Carries the jaws of a rotary fly tying vise. Datum: rear face and rotation axis, in mm.

- Rear: a shaft knurled to 8.03 is pressed in, 11.5 deep. A head's flat face turns 0.15 behind the arm; an O-ring, 8 bore and 1.5 cord, must be squeezed between them and not crushed when they touch.
- Front: a hardened jaw, 9.5 wide and 4.75 thick, with its gripping face on the axis. One M4 x 6 screw (head 7 across) holds it from behind, 71 ahead, in one of three holes 5 apart. The jaw's tail then starts 52.5, 47.5 or 42.5 ahead. The jaw must not turn on its screw.
- A lever swings back along the arm, from a pivot 57 ahead to 23.5. Both move back with the jaw, to 52 and 18.5 or to 47 and 13.5. The lever reaches 1.8 past the axis toward the arm.
- Load: 80 N at the jaw tips, 104.5 ahead, from any side; no bending.
- Fingers work beside it. 1,500 a year.

Slim enough for fingers, yet stiff against 80 N: the blade decides the material. It is 9.5 mm wide, and 4.25 mm thick where the jaw's groove crosses it, 42 mm ahead. There 80 N × 62.5 mm on about 20 mm³ gives 250 MPa. 6061-T6 yields at 276 MPa, so I take 7075-T6, at about 500 MPa.

Both ends are turned on one bar with an 18 mm boss. Blade, saddle and groove are then milled from two sides, with a 2.7 mm radius at the blade's root. Clear anodising protects it.

The groove is 9.7 mm wide, so its walls stop the jaw from turning. It starts 0.5 mm behind the rearmost tail. The blade's inner side lies 3.25 mm off the axis, clear of the lever. The boss needs a recess for it: with the jaw on its last hole, the lever's end reaches back to 13.5 mm ahead, and the boss ends at 15.5 mm. In a recess only as wide as the groove, the lever's end would swing up to 1.6 mm into the walls beside it. So the recess runs right across the boss, open at both sides, from 13 mm ahead; the lever clears it by 0.5 mm.

The O-ring's seat is 11.6 mm across and 1.15 mm deep. It squeezes the cord by 13% at the 0.15 mm gap, and by 23% when arm and head touch.

The model, in CadQuery:

```python
"""Arm."""

import cadquery as cq

EDGE = 0.5
HEAD_BORE = 8  # the arm's hole for the shaft has the same bore as the head
SEAT_L = 11.5
ARM_D = 18
ARM_L = 76
ARM_END_R = 0.8
ARM_NECK_D, ARM_NECK_L, ARM_CONE_L, ARM_BOSS_L = 15, 4.5, 4, 15.5
BLADE_W, BLADE_END, FLARE_L, FLARE_R, SADDLE_W, ROOT_R = 9.5, 46.5, 4.5, 5, 13.3, 2.7
LIP_START, LIP_H, GROOVE_W, TAIL_ROOM = 52, 1.5, 9.7, 0.5  # seat of the fixed jaw
RECESS_START = 13  # right across the boss, clear of the lever's end with the jaws on their last hole
SEAL_SEAT_D, SEAL_SEAT_L = 11.6, 1.15  # holds the whole O-ring when the drag nut draws the arm against the head
PIVOT_X = 57
SIGHT_D = 5
M4_CLEAR, MOUNT_SEAT, MOUNT_SEAT_D = 4.5, 6.5, 7.3
JAW_T = 4.75
JAW_TAIL = 4.5
MOUNT_X = 14
MOUNT_PITCH = 5
MOUNT_HOLES = 3
REAR_PIVOT_X = PIVOT_X - (MOUNT_HOLES - 1) * MOUNT_PITCH  # with the jaws on their last hole
GROOVE_START = REAR_PIVOT_X - JAW_TAIL - TAIL_ROOM


def corner(point):
    """Selects the sketch's corner at that point."""
    return cq.selectors.NearestToPointSelector((*point, 0))


def arm_blank():
    neck, boss = ARM_NECK_D / 2, ARM_D / 2
    cone_start, cone_end = (ARM_NECK_L, neck), (ARM_NECK_L + ARM_CONE_L, boss)
    section = (
        cq.Sketch()
        .polygon([(0, 0), (ARM_L, 0), (ARM_L, boss), cone_end, cone_start, (0, neck), (0, 0)])
        .vertices(corner(cone_end) + corner(cone_start))
        .fillet(FLARE_R)
        .reset()
        .vertices(corner((ARM_L, boss)) + corner((0, neck)))
        .fillet(ARM_END_R)
        .reset()
    )
    return cq.Workplane("XY").placeSketch(section).revolve(360, (0, 0, 0), (1, 0, 0))


def arm_cutaway():
    """What is milled from one side of the arm, to leave the blade and the saddle."""
    root, flare, saddle = (ARM_BOSS_L, BLADE_W / 2), (BLADE_END, BLADE_W / 2), (BLADE_END + FLARE_L, SADDLE_W / 2)
    cutaway = (
        cq.Sketch()
        .polygon([root, flare, saddle, (ARM_L + ARM_D, SADDLE_W / 2), (ARM_L + ARM_D, ARM_D), (ARM_BOSS_L, ARM_D), root])
        .vertices(corner(root))
        .fillet(ROOT_R)
        .reset()
        .vertices(corner(flare) + corner(saddle))
        .fillet(FLARE_R)
        .reset()
    )
    return cq.Workplane("XZ").placeSketch(cutaway).extrude(ARM_D, both=True)


from_start = (False, False, True)
cutaway = arm_cutaway()
arm = arm_blank().cut(cutaway).cut(cutaway.mirror("XY"))

# the blade's inner side, and the recess in the boss
inner_side = (
    cq.Workplane("XY", origin=(RECESS_START, LIP_H - JAW_T, 0))
    .box(ARM_L, ARM_D, 2 * ARM_D, centered=from_start)
)
arm = arm.cut(inner_side)

# the jaw's groove
groove = (
    cq.Workplane("XY", origin=(GROOVE_START, -JAW_T, 0))
    .box(LIP_START - GROOVE_START, ARM_D, ARM_D, centered=from_start)
    .box(ARM_L, ARM_D, GROOVE_W, centered=from_start, combine=False)
)
groove = (
    cq.Workplane("XY", origin=(GROOVE_START, -JAW_T, 0))
    .box(LIP_START - GROOVE_START, ARM_D, ARM_D, centered=from_start)
    .union(
        cq.Workplane("XY", origin=(GROOVE_START, -JAW_T, 0))
        .box(ARM_L, ARM_D, GROOVE_W, centered=from_start)
    )
)
arm = arm.cut(groove)

arm = (
    arm.copyWorkplane(cq.Workplane("ZY"))
    .pushPoints([(0, 0)])
    .hole(SEAL_SEAT_D, SEAL_SEAT_L)
    .copyWorkplane(cq.Workplane("ZY", origin=(SEAL_SEAT_L, 0, 0)))
    .pushPoints([(0, 0)])
    .cskHole(HEAD_BORE, HEAD_BORE + 2 * EDGE, 90, SEAT_L - SEAL_SEAT_L)
    .copyWorkplane(cq.Workplane("XZ", origin=(0, -ARM_D / 2, 0)))
    .pushPoints([(PIVOT_X, 0)])
    .hole(SIGHT_D)
    .pushPoints([(PIVOT_X + MOUNT_X, 0)])
    .cboreHole(M4_CLEAR, MOUNT_SEAT_D, ARM_D / 2 - MOUNT_SEAT)
)

result = arm
```
